- Lets a controller's infrared link, behind its nose, see a desk unit ahead. The parts inside should not be visible.
- Datum: the nose's front face, the shell's lower edge and the middle plane; mm.
- Opening in the nose: 47 wide and 16 high, up to the top deck.
- It runs on into the deck: 3.6 back over the full width, and 7.4 back over the middle 8.4.
- The shell's walls are 1.3 thick.
- Below: a tray flange at height 0, fitted afterwards. Its lip stands 2.65 behind the front face.
- No glue or screws. A child's finger must not push it in or pull it out.
- Indoor use, handled daily.
- One per controller, 80,000 a year.

The pane must look dark and still pass infrared. Polycarbonate with a suitable dye does both and stands a poking finger. It is injection moulded in a polished tool, so the faces scatter little light.

The body is 46.8 mm wide, 16 mm high and 2.6 mm thick: two flat panes with a bowed rib between them. A lip, 1.3 mm thick, follows the notch in the deck and closes it flush.

Flanges hold it without fasteners. One at each side reaches 1.6 mm past the pane behind the shell's wall, and another runs under the top lip and 1 mm on beneath the deck. The side flanges stop it from coming out forward, the top one from lifting out. Against a push inward, the tray's lip stands 0.05 mm behind the pane's foot, and the edge of the deck's notch stops the top. The tray's flange carries it from below.

There is 0.1 mm of room at each side, so it drops into the shell by hand before the tray closes it.

The model, in build123d:

```python
"""Infrared window. Two panes and a bowed middle rib, with a lip on top; flanges behind the shell's walls trap it.
The origin is the middle of the controller's underside, x forward and z up: the nose's front face is at x = 47.9, the shell's lower edge at z = 19.2."""

from functools import cache
from build123d import *

PITCH, PLATE, BRICK, GAP = 8, 3.2, 9.6, 0.1
BOX_L, BOX_W, BOX_WALL = 12 * PITCH - 2 * GAP, 8 * PITCH - 2 * GAP, 1.3
SEAM_Z = 2 * BRICK
DECK_Z = 11 * PLATE
WINDOW_Y, WINDOW_LIP, WINDOW_TAB, WINDOW_RIB, WINDOW_T = 23.5, 3.6, 7.4, 4.2, 2.6
CEILING_Z = DECK_Z - BOX_WALL
NOSE = BOX_L / 2


def level(z):
    return Plane.XY.offset(z)


def brick_of(x0, x1, y0, y1, z0, z1):
    """A plain box between these faces."""
    return Solid.make_box(abs(x1 - x0), abs(y1 - y0), abs(z1 - z0), Plane((min(x0, x1), min(y0, y1), min(z0, z1))))


@cache
def window_notch(less=0.0):
    """The infrared window's lip and tab, seen from above, about the controller's nose."""
    with BuildSketch() as s:
        Rectangle(WINDOW_LIP - less, 2 * (WINDOW_Y - less), align=(Align.MAX, Align.CENTER))
        Rectangle(WINDOW_TAB - less, 2 * (WINDOW_RIB - less), align=(Align.MAX, Align.CENTER))
    return s.sketch


edge, back, relief = WINDOW_Y - GAP, NOSE - WINDOW_T, 1.2
with BuildPart() as p:
    with BuildSketch(level(SEAM_Z)) as plan:
        with Locations(*[(back, side * (edge + WINDOW_RIB) / 2) for side in (-1, 1)]):
            Rectangle(WINDOW_T, edge - WINDOW_RIB, align=(Align.MIN, Align.CENTER))
        fillet(plan.vertices().group_by(Axis.X)[-1], relief)
        with BuildLine():
            rib = ThreePointArc((NOSE - relief, -WINDOW_RIB), (NOSE, 0), (NOSE - relief, WINDOW_RIB))
            Polyline(rib @ 1, (back, WINDOW_RIB), (back, -WINDOW_RIB), rib @ 0)
        make_face()
    extrude(amount=DECK_Z - SEAM_Z)
    with BuildSketch(level(CEILING_Z)):
        with Locations((NOSE, 0)):
            add(window_notch(GAP))
            Rectangle(2 * WINDOW_T, BOX_W, mode=Mode.SUBTRACT)
    extrude(amount=BOX_WALL)
    add(brick_of(NOSE - WINDOW_LIP - 1, back, -edge, edge, CEILING_Z - 1.1, CEILING_Z))
    add(brick_of(back, back + 1.1, -edge - 1.6, edge + 1.6, SEAM_Z, CEILING_Z - 1.1))

result = p.part
```
